Owners fill a robot's small water tank through a round hole, 10 mm across, in a polycarbonate floor 2 mm thick. We need its stopper. Take the floor's top face as z 0.

Below the floor there are at least 10 mm of free depth. Above it an air duct passes at z 2.5 when the tank is in the robot. The duct's foam seal hangs down to z 1.5, and the stopper passes under it whenever the tank slides in or out. Round the hole the floor is flat and free to 12 mm from its centre. A pump draws the water out slowly, and the tank has no other vent, so air must be able to follow. The stopper has to seal against splashing, come out with fingernails and go back in without force, a few times a week for years, in tap water. Number: 100,000 a year.

I mould the stopper in silicone, which stays soft in water and seals without a separate ring.

The neck is 10.2 across, 0.2 over the hole, and 2.0 long, as thick as the floor, so that the bead holds the flange down. Below it a bead of 11 mm snaps under the edge, and from there the plug tapers to 9.2 so that it finds the hole. It is hollow from below, which leaves a wall of about 1.9 mm that can fold inward as the bead passes.

On top lies a flange 14 across and 1.2 thick. 1.3 mm remains to the duct and 0.3 mm to its seal. A flange of 1.5 would leave nothing to the seal. A neck of 2.2 would have 0.2 mm of play in the floor, and only 0.1 mm would be left over the flange.

Only the flange's upper edge is rounded. Its underside lies flat on the floor, so a fingernail would find nothing to lift on a plain round one. The flange therefore has a tab at its rim, 8 wide, 4 long and 0.7 thick, level with its top, so that 0.5 mm stays free beneath for the nail. With its corners rounded, the tab reaches 11.2 mm from the centre, within the 12 mm of free floor.

A hole of 1.3 mm through the middle lets air in as the pump draws. It can also let a few drops out if the full tank is turned over, which I accept.

The part in OpenSCAD (millimetres):

```openscad
// Fill plug. Its pinhole lets air in as the water is drawn.

$fn = 96;

pinhole_r = 0.65;
flange_r = 7;
flange_top = 1.2;
flange_round = 0.6;
tab_thickness = 0.7;
tab_round = 2;

// A profile (radius, z) to revolve about Z
module section() {
    polygon(concat(
        [[pinhole_r, flange_top]],
        [for (i = [0 : 24]) let (a = 90 - i * 90 / 24)
            [flange_r - flange_round + flange_round * cos(a),
             flange_top - flange_round + flange_round * sin(a)]],
        [[flange_r, 0], [5.1, 0], [5.1, -2], [5.5, -2.4], [4.6, -4.5],
         [3.3, -4.5], [3.2, -0.3], [pinhole_r, -0.3]]
    ));
}

module tab() {
    linear_extrude(tab_thickness)
        hull() {
            for (y = [-1, 1])
                translate([-11 + tab_round, y * (4 - tab_round)])
                    circle(tab_round);
            translate([-5, -4])
                square([1, 8]);
        }
}

module plug() {
    union() {
        rotate_extrude()
            section();
        // A tab for the fingernail, level with the flange's top
        translate([0, 0, flange_top - tab_thickness])
            tab();
    }
}

plug();
```
